The bottom plate of a quadcopter ends in a thin, hard nose that digs into the ground on landing. It needs a soft cover, 500 a year, which is also the front foot.

Datum: midway between the two cage screws, x forward, z up from the ground, in mm. The plate lies from z = 3 to 6. Its front edge runs on each side through (6.3, 2.5), (10.3, 10.7) and (5.5, 18.6), with radii 3, 2 and 3, then back to (-24.5, 20).

The cage screws, at y = ±13.75, clamp the plate from below with heads 5.5 wide and 2 high. On the plate stand two metal cheeks, between y = 11 and 16.5 on each side. At z = 8 their front edge is at x = 7.6. Between them a camera tilts, down to z = 8.3.

The craft weighs 1.7 kg and may land nose first.

The cover slides onto the nose from the front and needs no screws of its own. It is moulded in TPU, with one slide in the tool for the plate's slot. The slot is 0.1 mm tight round the plate's edge and flares by 0.4 mm at its mouth.

Beneath the plate is a 3 mm floor that reaches the ground. The cage screws' heads sit in 5.5 mm holes in it, so once they are in, the bumper can't slide off. They still tighten against the plate and never against TPU.

About 2.5 mm of material covers the foremost edge. Above the plate a lip rises 2 mm, enough to hold the bumper down. It is cut away round the cheeks with 0.2 mm of play, and between them for the camera.

The sides stop 5 mm behind the screws, as the blows come from ahead and below. Outer edges have a 0.7 mm bevel.

The part in CadQuery (millimetres):

```python
"""Chin bumper. It slides onto the bottom plate's nose. The cage screws seat on that plate, and their heads lock the bumper's floor"""

import cadquery as cq

PLAY, GRIP = 0.2, 0.1  # a side: where TPU passes a piece, and how far it is stretched where it holds one
LEAD_IN = 0.4
FOOT_H = 3
BOTTOM_T = 3
Z_BOTTOM = FOOT_H
Z_ARM = Z_BOTTOM + BOTTOM_T
BOTTOM_OUTLINE = [(130.8, 2.5, 3), (134.8, 10.7, 2), (130, 18.6, 3), (100, 20, 100), (68, 22, 12), (65.5, 39, 2),
                  (55, 44.5, 2), (41, 28.5, 14), (17, 28.5, 18), (-1, 43, 2), (-10, 35, 2), (-10, 9, 4), (-2, 5, 4)]
TILT_X = 128.5
CHEEK_Y = 11
CHEEK_T = 5.5
CAGE_Y = CHEEK_Y + CHEEK_T / 2
CAGE_SCREW = (TILT_X - 4, CAGE_Y)  # above and below
LOW_HEAD_D = 5.5
CHIN_OUTLINE = [(8.5, 2.5, 3), (12.8, 11, 2.5), (6.6, 20.5, 3), (-5, 20.5, 0.8), (-5, 8, 1), (-1, 4, 2)]
CHIN_H, CHIN_BEVEL = 8, 0.7
CHIN_OPENING = [(5, CHEEK_Y - PLAY, 1), (7.8, CHEEK_Y - PLAY, 0.2), (7.8, CHEEK_Y + CHEEK_T + PLAY, 0.5), (-8, CHEEK_Y + CHEEK_T + PLAY, 0)]  # in its lip, for cage and camera


def rounded(points):
    """The outline, each corner rounded by its radius."""
    wire = cq.Wire.makePolygon([cq.Vector(x, y, 0) for x, y, _ in points], close=True)
    for x, y, radius in points:
        if radius:
            corner = min(wire.Vertices(), key=lambda v: (v.Center() - cq.Vector(x, y, 0)).Length)
            wire = wire.fillet2D(radius, [corner])
    return cq.Workplane("XY").add(wire).toPending()


def mirrored(points):
    return [(x, -y, radius) for x, y, radius in points]


def both_sides(half):
    return half + mirrored([p for p in reversed(half) if p[1]])


def pairs(*points):
    """Each point on the left, and its twin on the right."""
    return [(x, side * y) for x, y in points for side in (1, -1)]


nose = (
    rounded(both_sides(BOTTOM_OUTLINE))
    .offset2D(-GRIP)
    .extrude(BOTTOM_T)
    .translate((-CAGE_SCREW[0], 0, Z_BOTTOM))
)
back = CHIN_OUTLINE[-2][0]
mouth = (
    cq.Workplane("XZ")
    .polyline([(back, Z_BOTTOM - LEAD_IN), (back + 2 * LEAD_IN, Z_BOTTOM), (back + 2 * LEAD_IN, Z_ARM), (back, Z_ARM + LEAD_IN)])
    .close()
    .extrude(BOTTOM_OUTLINE[2][1], both=True)
)
opening = rounded(both_sides(CHIN_OPENING)).extrude(CHIN_H).translate((0, 0, Z_ARM))

result = (
    rounded(both_sides(CHIN_OUTLINE))
    .extrude(CHIN_H)
    .faces("<Z or >Z")
    .edges()
    .chamfer(CHIN_BEVEL)
    .cut(nose)
    .cut(mouth)
    .cut(opening)
    .faces("<Z")
    .workplane(origin=(0, 0, 0))
    .pushPoints(pairs((0, CAGE_Y)))
    .cskHole(LOW_HEAD_D, LOW_HEAD_D + 2 * LEAD_IN, 90, depth=FOOT_H)
)
```
